Two floor anchors keep a robot's pallet from tipping or turning in an emergency stop. This part links the pallet to an anchor.

Requirements:
- The anchor is an M20 stud in concrete. Its axis stands 35 mm out from the pallet's vertical side plate.
- The part lies on the floor and is welded to that side plate, which is 210 mm long and 10 mm thick.
- The anchor's nut and washer need a flat seat round the stud.
- Load at the stud: about 2 kN upward on the pallet's side, or 1.7 kN sideways when the robot's first axis stops hard.
- People walk past it, so it should have no sharp corners.
- Quantity: 800 a year, two on each pallet.

This is a short cantilever from the weld to the stud. I use S235 plate, 100 mm wide and 10 mm thick. At the weld, 2 kN on a 35 mm lever gives 70,000 / (100 × 10² / 6) = 42 MPa, under a fifth of the yield strength.

The tab is 70 mm deep, which puts the hole at its centre and leaves 24 mm of steel beyond it. The hole is 22 mm, so an M20 stud that stands a millimetre off still enters. Because it is centred both ways, the same tab fits either side of the pallet and either way up.

Laser cutting makes outline and hole in one go. The corners have a 3 mm radius for passing feet.

The part in FreeCAD (millimetres):

```python
"""Anchor tab."""

import FreeCAD as App
import Part
from FreeCAD import Vector

THIN_PLATE = 10
ANCHOR_TAB, ANCHOR_HOLE = (100, 70), 22
CORNER = 3

length, width = ANCHOR_TAB

flat = Part.makeBox(length, width, THIN_PLATE, Vector(-length / 2, -width / 2, 0))
upright = [
    e for e in flat.Edges
    if abs(e.Vertexes[0].Z - e.Vertexes[-1].Z) > THIN_PLATE / 2
]
flat = flat.makeFillet(CORNER, upright)

hole = Part.makeCylinder(ANCHOR_HOLE / 2, THIN_PLATE + 2, Vector(0, 0, -1))

result = flat.cut(hole)
Part.show(result)
```
